- Fills the corner at a spraying drone's tail, where the top plate juts out behind the last post and leaves a bare lip that catches hands and straps.
- Datum: the post's outer face, the plate's underside and the aircraft's middle.
- Plate: 3 mm thick, juts out 23 mm, 124 mm wide at its end and 153 mm at the post. Screw holes, 3.4 mm, at 11 mm out and 32 mm either side.
- Post: flat, 90 mm wide.
- The rear cover lies over the plate and the screws' heads, and is unscrewed from above.
- An arm's round flange lies below, its top 29 mm under the plate.
- Carries nothing but knocks.
- Sun, spray and hosing.
- 60 needed a year, and it should come off without disturbing the arm.

This is a cover with slanting sides and no load, needed 60 times a year. That doesn't pay for a mould, so it is sintered from PA12 powder and dyed black.

It hangs 26 mm below the plate, which leaves 3 mm to the arm's flange, and stands 0.4 mm off the post so that tolerances don't push it out of line. The faces slope from the plate's edge down to 98 mm beside the post and 90 mm, the post's own width, at the rear. The outermost edge lies 7 mm beyond the lip, so a hand from behind meets a blunt facet before it meets sheet metal. At the post the fairing's top edge is 153 mm wide, flush with the plate's; at 148 mm the plate's edge would stand out past it by up to 2 mm a side, and could catch a strap.

The middle is hollowed from above, with a floor of 2.5 mm, to save powder and weight. The hollow ends 5 mm short of each screw's axis. Spray and hose water creeps in under the plate, and a closed floor would keep up to 23 ml of it. So a 4 mm hole between the screws drains the hollow onto the arm's round flange, where the water runs off. Two tapping screws come down through the plate into 2.3 mm holes, 9 mm deep, so once the rear cover is off, the fairing is freed from above and drawn off backward, clear of the arm.

The model, in build123d:

```python
"""Tail fairing. x points backward, with the post's outer face at 305; z points up, with the plate's underside at 667; y = 0 is the aircraft's middle."""

from collections import namedtuple
from build123d import *

PITCH = {3: 0.5, 4: 0.7, 5: 0.8, 6: 1.0, 8: 1.25, 12: 1.25}  # ISO 261; M12 is fine, the others coarse
TAPPING_PILOT = 2.3
Bay = namedtuple("Bay", "name turn splay top arm_z roll")
REAR = Bay("Rear", 180, 22.5, 667, 633, 0)
NOSE_X = 305
NOSE_W = 90
CHEEK_GAP = 0.4
TAIL_X, TAIL_HALF, TAIL_DROP, TAIL_SCREW = 328, 62, 26, (316, 32)
DRAIN_D = 4
Z = Vector(0, 0, 1)
SIDES = (1, -1)
CUT = Mode.SUBTRACT


def facing(at, way, x_dir=None):
    return Location(Plane(origin=at, x_dir=x_dir, z_dir=way))


def block(xs, ys, zs, r=0, mode=Mode.ADD):
    """A block between limits, its upright edges rounded."""
    prism([(xs[0], ys[0], r), (xs[1], ys[0], r), (xs[1], ys[1], r), (xs[0], ys[1], r)], zs, mode=mode)


def about(size, middle=0):
    return middle - size / 2, middle + size / 2


def rod(d, at, way, length, mode=Mode.ADD):
    with Locations(facing(at, way)):
        Cylinder(d / 2, length, align=(Align.CENTER, Align.CENTER, Align.MIN), mode=mode)


def outline(corners):
    """A sketch through corners (u, v) or (u, v, radius)."""
    with BuildSketch(mode=Mode.PRIVATE) as sketch:
        Polygon(*[c[:2] for c in corners], align=None)
        for u, v, r in (c for c in corners if len(c) > 2 and c[2]):
            fillet(sketch.vertices().sort_by_distance((u, v, 0))[0], r)
    return sketch.sketch


def prism(corners, span, plane=Plane.XY, mode=Mode.ADD):
    extrude(plane.offset(span[0]) * outline(corners), span[1] - span[0], dir=plane.z_dir, mode=mode)


Hole = namedtuple("Hole", "at along d depth kind", defaults=["drilled"])  # or "reamed", "dowel" (reamed, blind), "tapped" (blind), "tapped through"


def drill(holes):
    for h in holes:
        rod(h.d, h.at, h.along, h.depth, CUT)
        if h.kind == "tapped":
            rod(tap_drill(h.d), h.at, h.along, h.depth + 3 * PITCH[h.d], CUT)
        if h.kind == "dowel":
            rod(pilot := round(h.d - 0.2, 1), h.at, h.along, h.depth + 0.7, CUT)
            with Locations(facing(h.at, h.along) * Pos(0, 0, h.depth + 0.7 + 0.15 * pilot)):
                Cone(pilot / 2, 0, 0.3 * pilot, mode=CUT)


def tap_drill(d):
    return round(d - PITCH[d] + 0.01, 1)


def through(points, d, t, kind="drilled", z=0):
    """Holes down through a plate that lies on z."""
    return [Hole((x, y, z + t), -Z, d, t, kind) for x, y in points]


def both(points):
    return [(x, s * y) for x, y in points for s in SIDES]


def faceted(corners, inset=0, open_below=False):
    """The convex body through corners and their mirror images, each facet set in."""
    body = ConvexPolyhedron([(x, s * y, z) for x, y, z in corners for s in SIDES], mode=Mode.PRIVATE).solid()
    for facet in body.faces() if inset else ():
        if not (open_below and facet.normal_at().Z < -0.999):
            body = body.split(Plane(facet).offset(-inset), Keep.BOTTOM)
    return body.clean()


top, start = REAR.top, NOSE_X + CHEEK_GAP
with BuildPart() as fairing:
    add(faceted([(start, TAIL_HALF + 14.3, top), (TAIL_X, TAIL_HALF, top), (TAIL_X + 7, TAIL_HALF - 6, top - 18), (TAIL_X, NOSE_W / 2, top - TAIL_DROP), (start, NOSE_W / 2 + 4, top - TAIL_DROP)]))  # flush with the plate's edges
    block((NOSE_X + 2.5, TAIL_X - 2), about(2 * TAIL_SCREW[1] - 10), (top - TAIL_DROP + 2.5, top), 3, CUT)
    drill(through(both([TAIL_SCREW]), TAPPING_PILOT, 9, z=top - 9))
    drill(through([(TAIL_SCREW[0], 0)], DRAIN_D, 2.5, z=top - TAIL_DROP))  # drains the hollow

result = fairing.part
```
